- Closes the back of a camera car's electrics box, between floor and deck.
- Datum: middle of the wall's bottom edge, on the floor. The deck's underside is 73 mm up; the side walls' inner faces are 163.8 mm to each side.
- Two brackets a side stand against its inner face, with M4 threads 121.8 mm from the middle, 5 and 68 mm up.
- A spinning coupling, 15 mm across, passes through the wall at the middle, 36 mm up. It is already in place when the wall is lowered in from above.
- Motor and speed controller stand inside, roughly 50 mm to either side of the middle; their warm air must get out, and fingers must stay out.
- The deck overhangs the outer face by only 2 mm, so nothing may stand further out.
- Dust, stones, splashes. 200 a year.

This is a flat panel with openings, so I laser-cut it from 6061-T6 sheet and countersink it afterwards; nothing needs folding, as the brackets hold it.

The coupling is there first, so its opening must be a slot from the bottom edge. At 20 mm wide and 46 mm high it leaves 2.5 mm beside and above the coupling, and its top corners are rounded to 9 mm.

Below the coupling, though, the slot stays open, 20 mm wide and 28.5 mm high: by itself it would let a finger into the box, and stones. The wall can't close it, as it has to come down over the coupling, so I add a guard behind that gap, as a second piece: a 3 mm aluminium angle, 30 mm wide and 26 mm high, whose 15 mm foot points into the box and has two M4 threads. It is screwed down before the wall goes in, by two M4 x 8 countersunk screws from under the floor. For these I ask the floor's designer for two 4.5 mm holes, countersunk from below, 9 mm to each side of the middle and 9.3 mm in from the wall's inner face. It ends 2.5 mm under the coupling, and stands 0.3 mm clear of the wall's inner face, so that the wall still comes down past it. The car mustn't run without it. It doesn't cover the coupling outside the wall, where a finger can still touch it, so the car must be switched off before anyone reaches in there.

Four M4 countersunk screws keep the outside flush. Their heads go 2.5 mm deep, which settles the sheet at 2.66 mm; in 2 mm sheet the cone would break through and the head would bear on the bracket.

For the heat I cut ten upright vents, five on each side, centred 54 mm from the middle. Each is 4 x 36 mm, too narrow for a finger, with 6 mm of metal between. Together they open 1,440 mm². They also let dust in, which I accept for the cooling.

The model, in build123d, builds both pieces, with the guard in its place behind the wall. Its result is the wall alone, as the guard is made and fitted separately:

```python
"""Rear wall and the guard behind its slot, drawn with the wall lying on its inner face: y is up, and z points out of the box."""

from build123d import *

WALL_T = 2.66
CLEAR = {3: 3.4, 4: 4.5, 5: 5.5, 6: 6.6}
SUNK_HEAD = 2.24  # ISO 10642 head, in screw diameters
DIFF_Z = 117
FLOOR_Z, DECK_Z = 81, 154  # the inner faces of floor and deck
WALL_H = DECK_Z - FLOOR_Z
BOX_X = 166.5
BRACKET_T = 10
END_SCREW_X = 42
GUARD_W, GUARD_H, GUARD_T, GUARD_FOOT = 30, 26, 3, 15  # ends 2.5 under the coupling
GUARD_GAP, GUARD_SCREW_X = 0.3, 9  # the wall comes down past the guard with that gap
Z = Vector(0, 0, 1)
DOWN = (Align.CENTER, Align.CENTER, Align.MAX)


def outline(points, plane=Plane.XY):
    """A polygon; a third number rounds that corner."""
    with BuildSketch(plane) as sketch:
        Polygon(*[p[:2] for p in points], align=None)
        for p in points:
            if len(p) > 2:
                fillet(sketch.vertices().sort_by_distance((p[0], p[1], 0))[0], p[2])
    return sketch.sketch


def about_y(points):
    return [*points, *[(-p[0], *p[1:]) for p in reversed(points) if p[0]]]


def holes(places, d, depth):
    with Locations(*places):
        Cylinder(d / 2, depth, align=DOWN, mode=Mode.SUBTRACT)


def countersunk(places, d, depth):
    holes(places, CLEAR[d], depth)
    with Locations(*places):
        Cone(d / 2, SUNK_HEAD * d / 2, (SUNK_HEAD - 1) * d / 2, align=DOWN, mode=Mode.SUBTRACT)


def on_top(points, z):
    return [Pos(x, y, z) for x, y in points]


WALL_SCREW_Z = (BRACKET_T / 2, WALL_H - BRACKET_T / 2)

half = BOX_X - WALL_T
with BuildPart() as part:
    extrude(outline(about_y([(10, DIFF_Z - FLOOR_Z + 10, 9), (10, 0), (half, 0), (half, WALL_H)])), WALL_T, dir=Z)  # the slot passes the shaft; a guard on the floor closes its foot
    countersunk(on_top([(s * (half - END_SCREW_X), z) for s in (-1, 1) for z in WALL_SCREW_Z], WALL_T), 4, WALL_T)
    with Locations((0, WALL_H / 2, 0)):
        with GridLocations(108, 1, 2, 1):
            with GridLocations(10, 1, 5, 1):
                Box(4, 36, 3 * WALL_T, mode=Mode.SUBTRACT)  # vents behind motor and controller

back, inner, toe = -GUARD_GAP, -GUARD_GAP - GUARD_T, -GUARD_GAP - GUARD_FOOT
with BuildPart() as guard:  # an angle, screwed to the floor
    extrude(outline([(0, back), (GUARD_H, back), (GUARD_H, inner), (GUARD_T, inner), (GUARD_T, toe), (0, toe)], Plane.YZ), GUARD_W / 2, both=True)
    holes([Pos(s * GUARD_SCREW_X, GUARD_T, (inner + toe) / 2) * Rot(-90, 0, 0) for s in (-1, 1)], 4, GUARD_T)  # M4 threads

result = part.part  # the wall; guard.part is a piece of its own
```
